- Stops parts at the end of a small belt conveyor, where a robot picks them up.
- Datum: conveyor's centreline, and the top of the two bearing blocks that flank the belt (z = 0).
- Blocks: inner faces at x ±70, outer at ±100, with M4 threads at x ±95, 8 mm behind the stopping line.
- Belt: 132 mm wide, top at z -7.5. It bends down over a roller, 22.5 mm radius at the belt's surface, whose axis lies 12 mm before the stopping line.
- Parts: 58 mm wide, 12 mm thick, lying flat; they must not slip under.
- Load: the belt can push a jammed part with 130 N.
- Made 60 times a year; handled by students.

A part lies between z -7.5 and 4.5, so the stop must reach down between the blocks as well as bridge them. I mill both in one piece from aluminium 6061: a bar 200 × 16 × 6 mm on the blocks, and a tongue below it that hangs down 6.5 mm.

The tongue is 136 mm wide, which leaves 2 mm to each block. Its lower edge is 1 mm above the level of the belt's top. At the stopping line the belt has already dropped 3.5 mm, so the gap there is 4.5 mm, too little for a 12 mm part.

With 130 N in the middle of the 190 mm between screws, the bending moment is 6.2 N m. Over 12.5 × 16² / 6 = 533 mm³ that is 12 MPa.

Two 4.5 mm holes take the screws. Tumbling breaks the edges for students' hands.

CAD program (CadQuery, mm):

```python
"""End stop. The top of the bearing blocks, the brief's z = 0, is z = 125 here; the stopping line is y = 302."""

import cadquery as cq

CLEAR = {3: 3.4, 4: 4.5, 5: 5.5, 6: 6.6, 8: 9}
CELL = 30
CONVEYOR_HALF = 85
CONVEYOR_Z = 95
ROLLER_D = 42
BAND_T = 1.5
BAND_Z = CONVEYOR_Z + ROLLER_D / 2 + BAND_T
STOP_Y = 302
STOP_HALF = 68

STOP_BOLTS = [(x, 0) for x in (-CONVEYOR_HALF - 10, CONVEYOR_HALF + 10)]

z = CONVEYOR_Z + CELL
stop = (
    cq.Workplane("XY", origin=(0, STOP_Y + 8, z))
    .box(2 * CONVEYOR_HALF + CELL, 16, 6, centered=(True, True, False))
    .edges("|Z")
    .fillet(2)
    .faces(">Z")
    .workplane(origin=(0, STOP_Y + 8, z))
    .pushPoints(STOP_BOLTS)
    .hole(CLEAR[4])
)
lip = cq.Workplane("XY", origin=(0, STOP_Y + 8, BAND_Z + 1)).box(
    2 * STOP_HALF, 16, z - BAND_Z - 1, centered=(True, True, False)
)  # leaves under 5 mm to the belt

result = stop.union(lip)
```
